A sheet-steel hood of less than 10 kg is screwed to the front of two mast rails, and something must set its distance from them. Take the rail's front face as the datum. The rail has two M6 threads there, 40 mm apart in height and 7 mm from its outer edge. Lower down and beside the rail, a cover stands 2.28 mm out from the same plane, and the hood's 1.9 mm sheet overlaps it. A moving carriage plate passes 8 mm in front of the face and must touch neither. At full lift its top edge stops 36 mm below the lower thread. Two per truck make 400 a year.

The thickness is the whole question. Below 2.28 mm the hood would sit on the cover; above 8 − 1.9 = 6.1 mm it would meet the carriage. A sheet of 3.04 mm leaves 0.76 mm over the cover and 3.1 mm to the moving plate. It stays near the low end because the moving gap needs more room than the fixed one. The screws' button heads, 3.3 mm high, would more than fill the moving gap, but the plate stops 31 mm below them.

The pad is laser-cut from DC01, the same kind of steel as a sheet hood, so it can be welded to the inside and doesn't fall out when the hood comes off.

One piece spans both screws: 30 × 70 mm, with 15 mm of metal round each hole's centre. It backs the thin sheet over that area, so the screws don't dish it. The 6.6 mm holes leave room to line the hood up, and the corners have a 3 mm radius.

CAD program (CadQuery, mm):

```python
"""Head pad, between hood and rail.

y is the height above the floor. z = 0 is the face on the hood; z = T3 lies on the rail's front face."""

import cadquery as cq

T3 = 3.04
CLEAR = {3: 3.4, 4: 4.5, 5: 5.5, 6: 6.6, 8: 9, 10: 11, 12: 13.5}
HEAD_SCREW_Z = (1925, 1965)

pad = (
    cq.Workplane("XY", origin=(0, sum(HEAD_SCREW_Z) / 2, 0))
    .rect(30, HEAD_SCREW_Z[1] - HEAD_SCREW_Z[0] + 30)
    .extrude(T3)
    .edges("|Z")
    .fillet(3)
)
holes = (
    cq.Workplane("XY")
    .pushPoints([(0, z) for z in HEAD_SCREW_Z])
    .circle(CLEAR[6] / 2)
    .extrude(T3)
)

result = pad.cut(holes)
```
